This is the housing of a robot's hand, which swings 125° each way about a cross axis and carries a 50 kg tool load. Measure from the wrist's centre. Between its sides turns a head of 46 mm radius that fills 40 mm to the near side and 44 mm to the far side, with a neck 68 mm thick behind it. The neck ends in a 108 mm flange 112 mm behind the centre, on which twelve M6 screw heads stand toward the hand, on a 92 mm circle. The far side takes a reducer case at 70 mm, with a 100 mm spigot and 16 M6 screws on a 113 mm circle. The near side takes a 60 × 85 × 13 mm bearing whose outer face is at 63 mm, and between it and the head a 60 × 72 × 7 mm shaft seal. Outside the bearing runs a gear pair, 96 and 54 mm across and 72 mm apart toward the tool. The smaller gear's shaft turns in a cartridge that seats at 63 mm too, with a 37 mm spigot and four M4 screws on a 46 mm circle. A cover over the gears seats at 84 mm with six M6 screws. The tool's reducer housing seats at 106 mm with a 44 mm spigot and eight M6 screws, 50 and 38 mm from its middle lines. Bending torque peaks at 580 N m, and each kilogram here loads the shoulder at 1.8 m. Make 1,500 a year.

Weight at 1.8 m from the shoulder asks for aluminium, so the body is A356, sand-cast with a core between its two cheeks.

The core leaves 2.5 mm round the head. Its roof slopes at 35° on both sides and passes 37 mm from the cross axis. At 125° of bend the neck, 34 mm in radius, lies along that slope with 3 mm to spare. The screw heads on its flange then pass the body's side by 1.6 mm, so the body can't be wider there. The metal above this roof joins the cheeks and carries the tool's reducer.

The near cheek is hollowed from outside for the gears, 106 mm across for the wheel and 58 mm for the pinion. That makes a grease room which one cover closes. The bearing's outer ring has 0.01 mm of play, since aluminium would loosen a press fit when warm; the room's floor has four threads for a plate that holds it.

The part in build123d (millimetres):

```python
"""Wrist body."""

import math
from collections import namedtuple
from functools import cache
from build123d import *

CENTRE = [(0, 0)]
DRAFT, STOCK, EDGE = 1.5, 3, 0.5  # degrees on castings, machining allowance, lead-in chamfer
RING_PLAY = 0.02  # in the seat of an outer ring that slides
DRILL_POINT = 140
PITCH = {3: 0.5, 4: 0.7, 5: 0.8, 6: 1, 8: 1.25, 10: 1.5, 12: 1.75, 16: 2, 20: 2.5}


def polar(r, angle, at=(0, 0)):
    return at[0] + r * math.cos(math.radians(angle)), at[1] + r * math.sin(math.radians(angle))


def ring(d, count, start=0, at=(0, 0)):
    """The points of a bolt circle."""
    return [polar(d / 2, start + 360 * k / count, at) for k in range(count)]


def corners(u, v, at=(0, 0)):
    return [(at[0] + i * u, at[1] + j * v) for i, j in ((1, 1), (-1, 1), (-1, -1), (1, -1))]


def about(at, points):
    return [(at[0] + u, at[1] + v) for u, v in points]


def both_sides(half):
    """A symmetric outline from its right half."""
    return [*half, *((-u, v) for u, v in reversed(half))]


Cut = namedtuple("Cut", "kind name side level points size depth over core island pitch drilled radius turn", defaults=(0,) * 7)


def tapped(name, side, level, points, d, depth, over=0, pitch=0, hole=0):
    pitch = pitch or PITCH[d]
    return Cut("tap", name, side, level, points, d, depth, over, pitch=pitch, drilled=hole or depth + math.ceil(2 * pitch))


def bored(name, side, level, points, d, depth, over=0, core=0, island=0, fit=False):
    return Cut("seat" if fit else "bore", name, side, level, points, d, depth, over, core, island)


def milled(name, side, level, points, size, depth=0, over=0, radius=10, turn=0):
    return Cut("pocket", name, side, level, points, size, depth, over, radius=radius, turn=turn)


def faced(name, side, level, points, size, over=STOCK):
    return Cut("face", name, side, level, points, size, 0, over)


Teeth = namedtuple("Teeth", "module count start end")
Bearing = namedtuple("Bearing", "name bore outside width grams")
Reducer = namedtuple("Reducer", "flange body carrier bore back thick front rear out holes screw sunk")
BEND_REDUCER = Reducer(126, 100, 88, 36, -21, 10, 16, -26, 20, ring(113, 16, 11.25), 6, 0)
B6912 = Bearing("6912", 60, 85, 13, 190)
TRUNNION_SEAL = (60, 72, 7)
HEAD_D = 92
HEAD_NEAR = -40
HEAD_FAR = 44
CHEEK_GAP, CHEEK_NEAR, CHEEK_FAR, GEAR_FLOOR, BODY_TOP, BODY_SIDE = 2.5, -84, 70, -63, 106, 112
COVER_OUTLINE = both_sides([(42, -60), (66, -24), (66, 42), (42, BODY_TOP + 1)])
COVER_SCREWS = both_sides([(40, -45), (56, 38), (32, 95)])
WRIST_WHEEL_TEETH, WRIST_PINION_TEETH = Teeth(1.5, 62, 8, 20), Teeth(1.5, 34, 8, 20)
CROSS_RISE = WRIST_WHEEL_TEETH.module * (WRIST_WHEEL_TEETH.count + WRIST_PINION_TEETH.count) / 2
HOUSING_SCREWS = corners(50, 38) + corners(38, 50)
CARTRIDGE_SCREWS = ring(46, 4, 45)
CROSS_BORE = 37
BEARING_PLATE, BEARING_PLATE_SCREWS = (105, 79), ring(95, 4, 45)  # holds the 6912 against its shoulder
WRIST_BODY_CUTS = [
    faced("cover face", "-Y", CHEEK_NEAR, [(0, 24)], (140, 180)),
    bored("wheel room", "-Y", GEAR_FLOOR, CENTRE, BEARING_PLATE[0] + 1, 0, GEAR_FLOOR - CHEEK_NEAR),
    bored("pinion room", "-Y", GEAR_FLOOR, [(0, CROSS_RISE)], 58, 0, GEAR_FLOOR - CHEEK_NEAR),
    bored("bearing seat", "-Y", GEAR_FLOOR, CENTRE, B6912.outside + RING_PLAY / 2, B6912.width, fit=True),
    bored("seal seat", "-Y", GEAR_FLOOR + B6912.width, CENTRE, TRUNNION_SEAL[1], 9, fit=True),
    bored("cartridge bore", "-Y", GEAR_FLOOR, [(0, CROSS_RISE)], CROSS_BORE, 55, fit=True),
    tapped("cartridge and plate screws", "-Y", GEAR_FLOOR, about((0, CROSS_RISE), CARTRIDGE_SCREWS) + BEARING_PLATE_SCREWS, 4, 10.5),
    tapped("cover screws", "-Y", CHEEK_NEAR, COVER_SCREWS, 6, 12),
    faced("reducer face", "+Y", CHEEK_FAR, CENTRE, (136, 136)),
    bored("reducer pilot", "+Y", CHEEK_FAR, CENTRE, BEND_REDUCER.body, 23.6, fit=True),
    tapped("reducer screws", "+Y", CHEEK_FAR, BEND_REDUCER.holes, 6, 17),
    milled("housing face", "+Z", BODY_TOP, [(0, 9)], (140, 132), over=5),
    bored("housing pilot", "+Z", BODY_TOP, CENTRE, 44, 31, fit=True),
    tapped("housing screws", "+Z", BODY_TOP, HOUSING_SCREWS, 6, 19),
]


def spot(side, level, point=(0, 0)):
    """The plane at a point of a side: its normal points out, its x runs along the point's first coordinate."""
    axis = "XYZ".index(side[1])
    origin = [*point[:axis], level, *point[axis:]]
    return Plane(tuple(origin), (0, 1, 0) if axis == 0 else (1, 0, 0), tuple(float(side[0] + "1") * (k == axis) for k in range(3)))


def spots(side, level, points):
    return [spot(side, level, p).location for p in points]


def spun(profile, at=Plane.XY):
    """A solid of revolution from (diameter, z) corners."""
    corner = [(d / 2, 0, z) for k, (d, z) in enumerate(profile) if (d, z) != profile[k - 1]]
    return at.location * Solid.revolve(Face(Wire.make_polygon(corner)), 360, Axis.Z)


def solid_of(skin, at=Plane.XY):
    """The same, filled to the axis."""
    return spun([(0, skin[0][1]), *skin, (0, skin[-1][1])], at)


def sleeve(outside, inside, z0, z1, at=Plane.XY):
    return spun([(inside, z0), (outside, z0), (outside, z1), (inside, z1)], at)


def pilot_drill(cut):
    return {"tap": round((cut.size - cut.pitch) * 20) / 20, "ream": cut.size - 0.2}.get(cut.kind, cut.size)


def drill_tip(d):
    return d / 2 / math.tan(math.radians(DRILL_POINT / 2))


def has_lead_in(cut):
    return cut.kind == "seat" and not cut.over


def cutter(cut):
    """What one feature takes away, below z = 0 and up to its stock."""
    top = cut.over + 0.2 * bool(cut.over)
    if has_lead_in(cut):
        return solid_of([(cut.size, -cut.depth), (cut.size, -EDGE), (cut.size + 2 * EDGE, 0)])
    if cut.kind in ("bore", "seat", "back"):
        return sleeve(cut.size, cut.island, -cut.depth, top)
    if cut.kind in ("pocket", "face"):
        with BuildPart() as pocket:
            with BuildSketch(Plane.XY.offset(-cut.depth)):
                if 2 * cut.radius >= min(cut.size):
                    SlotOverall(max(cut.size), min(cut.size), rotation=90 * (cut.size[1] > cut.size[0]))
                elif cut.radius:
                    RectangleRounded(*cut.size, cut.radius)
                else:
                    Rectangle(*cut.size)
            extrude(amount=cut.depth + top)
        return pocket.part.solid()
    d, deep = pilot_drill(cut), cut.drilled or cut.depth
    return spun([(0, top), (cut.size, top), (cut.size, -cut.depth), (d, -cut.depth), (d, -deep), (0, -deep - drill_tip(d))])


def apart(a, b):
    return max(*(a.min - b.max), *(b.min - a.max)) > 0.1


def machine(cuts):
    """Takes the features off the part that is being built; those that lie apart go in one pass."""
    left = []
    for cut in cuts:
        tool = Rot(0, 0, cut.turn) * cutter(cut)
        left += [(copy, copy.bounding_box()) for copy in (place * tool for place in spots(cut.side, cut.level, cut.points))]
    while left:
        now, later = [], []
        for tool, box in left:
            (now if all(apart(box, other) for _, other in now) else later).append((tool, box))
        add([tool for tool, _ in now], mode=Mode.SUBTRACT, clean=False)
        left = later


def outline(points, radius=0):
    """A sketch through corners, rounded."""
    area = sum(a[0] * b[1] - a[1] * b[0] for a, b in zip(points, [*points[1:], points[0]]))
    with BuildSketch() as sketch:
        Polygon(*(points if area > 0 else points[::-1]), align=None)
        if radius:
            fillet(sketch.vertices(), radius)
    return sketch.sketch


def pad(side, root, top, at, size, radius, edge=0):
    """A cast pad with round corners and draft, from its root to its top."""
    height = abs(top - root)
    lean = height * math.tan(math.radians(DRAFT))
    with BuildPart() as boss:
        with BuildSketch(spot(side, root, at)):
            RectangleRounded(*size, radius)
        with BuildSketch(spot(side, top, at)):
            RectangleRounded(size[0] - 2 * lean, size[1] - 2 * lean, max(radius - lean, 1))
        loft(ruled=True)
        if edge:
            fillet(boss.faces().sort_by(Axis((0, 0, 0), spot(side, 0).z_dir))[-1].edges(), edge)
    return boss.part


def block(near, far, at, size, radius, edge=0, parting=0):
    """A cast block that is drafted both ways from a parting plane across y."""
    with BuildPart() as lump:
        add(pad("-Y", parting, near, at, size, radius, edge))
        add(pad("+Y", parting, far, at, size, radius, edge))
    return lump.part


def cone(side, root, top, at, d, slope=DRAFT):
    """A round boss or pocket, d across at its root and drafted toward its top."""
    height = abs(top - root)
    return solid_of([(d, 0), (d - 2 * height * math.tan(math.radians(slope)), height)], spot(side, root, at))


@cache
def wrist_body_skin():
    with BuildPart() as skin:
        with BuildSketch(Plane.XZ):
            add(outline([(x + math.copysign(2, x), z + math.copysign(2, z)) for x, z in COVER_OUTLINE], 14))
        extrude(amount=STOCK - CHEEK_NEAR, taper=DRAFT)
        add(cone("+Y", 0, CHEEK_FAR + STOCK, (0, 0), BEND_REDUCER.flange + 7))
        add(block(-BODY_SIDE / 2 - 1, CHEEK_FAR - 6, (0, BODY_TOP / 2 + 11), (BODY_SIDE + 3, BODY_TOP - 14), 5))
        add(pad("+Y", 0, CHEEK_FAR - 8, (60, 72), (28, 24), 4))  # zero mark lug on the far cheek
    return skin.part


@cache
def wrist_body_room():
    """The gap between the cheeks, in which the head and its neck swing 125 degrees each way."""
    with BuildPart() as room:
        with BuildSketch(Plane.XZ.offset(-HEAD_FAR - CHEEK_GAP)):
            add(outline([(-90, -90), (90, -90), (90, 108), (0, 45), (-90, 108)]))
            Circle(HEAD_D / 2 + CHEEK_GAP)
        extrude(amount=HEAD_FAR - HEAD_NEAR + 2 * CHEEK_GAP)
    return room.part


with BuildPart() as body:
    add(wrist_body_skin())
    add(wrist_body_room(), mode=Mode.SUBTRACT)
    machine(WRIST_BODY_CUTS)

result = body.part
```
